This small landing joins a fixed arm to a removable cap that holds two door pivots, at each corner of a guarded robot cell. The arm is a level Ø12 stainless rod; the landing lies on top of it, centred across it, and the rod supports it from its inner end for 40 mm. The cap is 6 mm thick and lies flat on the landing. It is held by two M6 screws, 14 mm either side of the rod's axis and 25 mm from the landing's inner end, with 1.6 mm washers. The pivots stand 46 mm beyond the screws and bring about 120 N across the rod. The cap comes off from above whenever a door is changed, with nobody holding a nut below. Output is 40 a year.

Since nobody can hold a nut, the threads belong in the landing itself. I cut it by laser from 6 mm stainless, 50 × 44 mm with 3 mm corners, then drill and tap two M6 holes. Six millimetres gives six turns of thread.

The screws stand 14 mm off the axis, so their threads clear the Ø12 rod by 5 mm and an M6 × 14 can pass right through beside it. The 44 mm width leaves 5 mm of metal outside each thread. The sideways load turns the cap with 120 × 46 = 5.5 N m, which is about 200 N at each screw over their 28 mm spacing; the clamped faces hold that by friction. The 304 plate is welded to the rod along 40 mm on both sides.

The part in build123d (millimetres):

```python
"""Stay plate, the landing. The origin is the middle of its underside, 25 from the inner end; x runs outward along the rod and z up.
The x values in STAY_PLATE and CAP_SCREWS count from the middle of the cell, where the inner end lies at 765."""

from functools import cache
from build123d import *

STAY_PLATE = (765, 815, 44, 6)  # from, to, width, thickness
CAP_SCREWS = [(790, -14), (790, 14)]
Z = Vector(0, 0, 1)
UP = (Align.CENTER, Align.CENTER, Align.MIN)


def facing(at, way, across=None):
    """A place whose z axis points the given way."""
    return Plane(at, x_dir=across, z_dir=way).location


def drill(places, d, depth, way=-Z, tip=False):
    """Holes in the part that is being built; a blind one may end in the drill's point."""
    for at in places:
        with Locations(facing(at, way)):
            Cylinder(d / 2, depth, align=UP, mode=Mode.SUBTRACT)
            if tip:
                with Locations((0, 0, depth)):
                    Cone(tip / 2, 0, 0.18 * tip, align=UP, mode=Mode.SUBTRACT)


def through(places, d, t):
    drill([(*at[:2], t) for at in map(tuple, places)], d, t)


def flat_plate(w, h, t, holes=(), d=0, corner=0):
    with BuildPart() as p:
        with BuildSketch():
            RectangleRounded(w, h, corner) if corner else Rectangle(w, h)
        extrude(amount=t)
        through(holes, d, t)
    return p.part


@cache
def make_stay_plate():
    start, end, w, t = STAY_PLATE
    return flat_plate(end - start, w, t, [(x - (start + end) / 2, y) for x, y in CAP_SCREWS], 6, 3)


result = make_stay_plate()
```
